- A swivelling tail bearing must be pressed lightly into its socket, so that it can line up with the shaft but doesn't rattle or turn with it. This part does the pressing.
- Datum: the ball's centre.
- Ball: sintered bronze, 14 mm across, cut flat 4 mm from the centre. An 8 mm shaft runs through it.
- Seat: a round ledge 3.1 mm above the centre, in a recess of 26.1 mm. A lip will be rolled over the part's edge, in to radius 12.1 mm.
- Push wanted: some 20 to 30 N in all, even round the ball.
- Room: 2 mm above the ledge.
- 30,000 a year, lightly oiled, at motor temperature.

An even push in 2 mm of height suits a flat spring disc. It is stamped from hard spring strip, 0.25 mm thick and 26 mm across, so it drops into the recess with 0.1 mm of play.

Six fingers, 2.5 mm wide, point inward and share the load round the ball. Their tips end on a radius of 6.1 mm. The ball's flat begins at 5.74 mm, so the tips land on the sphere and not on its edge.

At that radius the ball stands √(7² − 6.1²) = 3.43 mm above its centre, and the ledge is at 3.1. The ball therefore lifts the tips by 0.33 mm, which I estimate at 25 N in all, still to be tested.

The gaps end in a straight edge 10.6 mm from the axis, with 1 mm corners that reach out to radius 11.0 mm, where bending is highest. The full ring outside them is what the lip grips.

The part in CadQuery (millimetres):

```python
"""Bush retainer. A spring disc, drawn flat; its fingers press the ball into the seat.
z = 0 is its underside, which lies on the ledge, 3.1 above the ball's centre."""

from math import cos, pi, tan
import cadquery as cq

RETAINER_D, RETAINER_T = 26, 0.25
FINGERS, FINGER_W, FINGER_ROOT_R, FINGER_TIP_R = 6, 2.5, 10.6, 6.1  # the ball lifts the tips by 0.33: 25 N in all


def finger_gap():
    """The gap along +x between two of the retainer's fingers."""
    half = lambda r: r * tan(pi / FINGERS) - FINGER_W / 2 / cos(pi / FINGERS)
    side = [(r, half(r)) for r in (FINGER_TIP_R - 1, FINGER_ROOT_R)]
    corners = [(u, -v) for u, v in side] + side[::-1]
    return cq.Workplane("XY").polyline(corners).close().extrude(RETAINER_T).edges("|Z").edges(">X").fillet(1)


gap = finger_gap()
retainer = cq.Workplane("XY").circle(RETAINER_D / 2).circle(FINGER_TIP_R).extrude(RETAINER_T)
for i in range(FINGERS):
    retainer = retainer.cut(gap.rotate((0, 0, 0), (0, 0, 1), i * 360 / FINGERS))

result = retainer
```
